Carry the rotor of a 3000 rpm servo motor and pass 3.82 N m to the machine, with 335 N radial and 167.5 N axial load at the tip. Measured to the rear from the flange face, the output end is 14 h6 from -30 with a 5 x 3 x 20 mm open keyway and an M5 end thread; a 15 x 35 x 11 bearing sits at 2.5 to 13.5 and must hold the shaft both ways, a 12 x 32 x 10 bearing sits at 47.5 to 57.5, and a rotor core of 18 mm bore lies from 15.5 to 46, give or take 0.25. An encoder hub of 8 mm bore stops at 65.8 and is locked by an M2.5 set screw at 70, and a magnet is glued to the tail's end at 71.7. The shaft must turn clear inside fixed bores of 16 mm from -0.5 to 1 and of 12 mm from 59.7 to 64.5; 20,000 are needed a year.

Diameters step down to the rear from a 21 mm collar, so core, rear bearing and hub all slide on from behind and the front bearing from the other end. The collar is 2 mm wide: one face stops the front bearing, the other the core. A 14.3 mm circlip groove holds the bearing's front side.

Bending is about 38 MPa at that groove (335 x 32.5 N mm on 14.3 mm), so C45 is ample without hardening. It is turned from both ends. Output end, journals and tail are then ground in one holding, since the encoder reads any runout between them. That holding is between centres, for which a plain tail and a bare thread would give no seat. So the tail's end has a 60° centre hole, 3.35 mm wide at its mouth, which leaves the magnet 34 mm² to be glued to, and the M5 hole has a 60° countersink to 6.5 mm, which leaves 0.75 mm to the keyway's floor.

The journals are 15.005 and 12.005 mm, a light press in the bearings, with undercuts at their shoulders. The core's seat is knurled and runs to 47, so a tall stack still has full support. The 7.99 mm tail has a flat 0.5 deep, so the set screw's burr can't jam the hub.

The part in build123d (millimetres):

```python
"""Shaft."""

import math
from build123d import *

PRESS = 0.02  # on radius, at the core's seat
BEARING_GRIP = 0.005  # the middle of k5, on both journals
TAIL_PLAY = 0.01  # on diameter, in the encoder's hub
LEAD_IN = 0.5
PITCH = {1.6: 0.35, 2: 0.4, 2.5: 0.45, 3: 0.5, 4: 0.7, 5: 0.8}
CAST_FILLET = 1.2
DISC_T = 1.5
FRONT_BEARING, REAR_BEARING = (15, 35, 11), (12, 32, 10)  # 6202 and 6201; both C3, so that their fits leave them play
SHIM = (25, 35, 1)
FRONT_BEARING_AT, REAR_BEARING_AT = DISC_T + SHIM[2], 47.5
FRONT_SHOULDER = FRONT_BEARING_AT + FRONT_BEARING[2]
CLIP_GROOVE = 14.3
CLIP_SLOT = 1.1
STACK_FRONT = 15.5
CORE_BORE = 18
SHAFT_D = 14
SHAFT_OUT = 30
JOURNAL_FRONT = -0.5
KEY_W, KEY_DEEP, KEY_L, END_THREAD, END_THREAD_DEEP = 5, 3, 20, 5, 9
END_CENTRE, TAIL_CENTRE, CENTRE_PILOT, CENTRE_DEEP, CENTRE_ANGLE = 6.5, 3.35, 1.6, 3, 60  # seats for grinding between centres; the first stays clear of the keyway
COLLAR_D, NECK_D, NECK_AT, TAIL_D, TAIL_BACK = 21, 11, 58, 8, 71.7
CORE_SEAT_BACK = REAR_BEARING_AT - LEAD_IN  # 1 longer than the stack
UNDERCUT_W, UNDERCUT_DEEP, FLAT_DEEP, FLAT_FRONT = 1.2, 0.2, 0.5, 67.7
ENCODER_FLOOR = 61.5
BASE_T = 3
BASE_TOP = ENCODER_FLOOR + BASE_T
READ_GAP = 0.6  # between the encoder's detector and its code disc, which the hub carries
ENCODER_BOARD_T = 0.8
DETECTOR_H = 1.2
CODE_T = 0.7
CODE_AT = BASE_TOP + ENCODER_BOARD_T + DETECTOR_H + READ_GAP
HUB_NOSE_H = 2
TAIL_AT = CODE_AT + CODE_T - HUB_NOSE_H


def rise(run, angle):
    return run * math.tan(math.radians(angle))


def half_section(points, rounded=(), radius=CAST_FILLET):
    """The section to revolve about z through (r, z) points; the corners whose numbers are in rounded get the radius."""
    with BuildSketch(Plane.XZ) as section:
        with BuildLine():
            Polyline(*points, close=True)
        make_face()
        if rounded:
            fillet([v for v in section.vertices() if any(math.dist((v.X, v.Y), points[k]) < 1e-6 for k in rounded)], radius)
    return section.sketch


def drill_depth(d, tapped):
    return tapped + 1.6 * PITCH[d]


def tapped_hole(d, deep):
    """A blind thread down from z = 0, with the end of its tap drill."""
    core, end = (d - PITCH[d]) / 2, drill_depth(d, deep)
    with BuildPart() as hole:
        revolve(half_section([(0, 0), (d / 2, 0), (d / 2, -deep), (core, -deep), (core, -end), (0, -end - rise(core, 20))]))
    return hole.part


def shaft_profile():
    """(r, z) from the output end to the tail."""
    end, front, rear, tail = SHAFT_D / 2, (FRONT_BEARING[0] + BEARING_GRIP) / 2, (REAR_BEARING[0] + BEARING_GRIP) / 2, (TAIL_D - TAIL_PLAY) / 2
    seat, clip = (CORE_BORE + 2 * PRESS) / 2, FRONT_BEARING_AT - CLIP_SLOT
    return [(end - LEAD_IN, -SHAFT_OUT), (end, LEAD_IN - SHAFT_OUT), (end, JOURNAL_FRONT), (front - 0.3, JOURNAL_FRONT), (front, JOURNAL_FRONT + LEAD_IN),
            (front, clip), (CLIP_GROOVE / 2, clip), (CLIP_GROOVE / 2, FRONT_BEARING_AT), (front, FRONT_BEARING_AT),
            (front, FRONT_SHOULDER - UNDERCUT_W), (front - UNDERCUT_DEEP, FRONT_SHOULDER - UNDERCUT_W), (front - UNDERCUT_DEEP, FRONT_SHOULDER),
            (COLLAR_D / 2, FRONT_SHOULDER), (COLLAR_D / 2, STACK_FRONT), (seat, STACK_FRONT), (seat, CORE_SEAT_BACK), (seat - 0.3, REAR_BEARING_AT),
            (rear - UNDERCUT_DEEP, REAR_BEARING_AT), (rear - UNDERCUT_DEEP, REAR_BEARING_AT + UNDERCUT_W), (rear, REAR_BEARING_AT + UNDERCUT_W),
            (rear, NECK_AT - LEAD_IN), (rear - 0.3, NECK_AT), (NECK_D / 2, NECK_AT), (NECK_D / 2, TAIL_AT), (tail, TAIL_AT), (tail, TAIL_BACK - LEAD_IN), (tail - 0.3, TAIL_BACK)]


with BuildPart() as shaft:  # z is the distance behind the flange face; the knurl on the core's seat is drawn plain
    revolve(half_section([(0, -SHAFT_OUT), *shaft_profile(), (0, TAIL_BACK)]))
    with BuildSketch(Plane((SHAFT_D / 2 - KEY_DEEP, 0, -SHAFT_OUT), (0, 0, 1), (1, 0, 0))):
        SlotOverall(2 * KEY_L, KEY_W)
    extrude(amount=KEY_DEEP + 1, mode=Mode.SUBTRACT)
    with Locations((TAIL_D / 2 - FLAT_DEEP, 0, FLAT_FRONT)):  # for the hub's set screw
        Box(TAIL_D, TAIL_D, TAIL_BACK - FLAT_FRONT, align=(Align.MIN, Align.CENTER, Align.MIN), mode=Mode.SUBTRACT)
    with Locations(Location((0, 0, -SHAFT_OUT), (180, 0, 0))):
        add(tapped_hole(END_THREAD, END_THREAD_DEEP), mode=Mode.SUBTRACT)
        CounterSinkHole(CENTRE_PILOT / 2, END_CENTRE / 2, CENTRE_DEEP, counter_sink_angle=CENTRE_ANGLE)  # its pilot lies within the thread
    with Locations((0, 0, TAIL_BACK)):
        CounterSinkHole(CENTRE_PILOT / 2, TAIL_CENTRE / 2, CENTRE_DEEP, counter_sink_angle=CENTRE_ANGLE)

result = shaft.part
```
